- The basket on a cleaning trolley holds bottles and cloths. This wire runs across under its floor and up both ends.
- Datum: the centre plane of the rim, at the basket's middle.
- Rim: 5 mm wire, its two short sides 280 mm apart between centres. This part is welded to their inner faces and must not stand above the rim's top.
- Nine 3 mm cross wires lie on top of its floor stretch at 29.5 mm pitch, centred, and are welded to it.
- The floor must lie at least 125 mm below the datum, so that bottles don't topple out.
- Load: 50 N spread over five of these wires; count on no help from the cross wires.
- Often wet. 25,000 a year.

Each wire carries 10 N spread over a 272 mm span: 10 x 272 / 8 = 340 Nmm. In 3 mm wire that is 128 MPa, about half the yield of S235.

The shape is a plain U. Its legs stand 272.1 mm apart between centres, so that they press 0.04 mm into the rim on each side. That is bare contact: a sound resistance weld sinks 0.3 to 0.6 mm, a tenth to a fifth of the wire, and the electrodes spring the legs outward by the difference. The floor lies 144 mm below the rim's centre, which leaves about 139 mm above the cross wires.

The legs end 1.5 mm above the rim's centre, and the rim's own top is at 2.5. The cut ends therefore stay below the edge that hands touch.

The CNC wire bender makes it in two bends of 3.5 mm inside radius, a little over one wire diameter. It is chromed with the finished basket.

The model, in CadQuery:

```python
"""Long basket wire. z = 0 is the centre line of its floor stretch, 144 mm below the rim's centre plane."""

import cadquery as cq

RIM_WIRE = 5
MESH_WIRE = 3
MESH_BEND = 5
SET_DOWN = 0.04  # crossing wires are drawn in bare contact; welding sinks them 0.3 to 0.6
BASKET_Y = 280
BASKET_H = 144
MESH_IN = (RIM_WIRE + MESH_WIRE) / 2 - SET_DOWN

half = BASKET_Y / 2 - MESH_IN
depth = BASKET_H + 1.5

line = (
    cq.Workplane("XZ")
    .moveTo(-half, depth)
    .lineTo(-half, MESH_BEND)
    .tangentArcPoint((MESH_BEND, -MESH_BEND))
    .lineTo(half - MESH_BEND, 0)
    .tangentArcPoint((MESH_BEND, MESH_BEND))
    .lineTo(half, depth)
)

result = (
    cq.Workplane(cq.Plane(origin=(-half, 0, depth), xDir=(1, 0, 0), normal=(0, 0, -1)))
    .circle(MESH_WIRE / 2)
    .sweep(line)
)
```
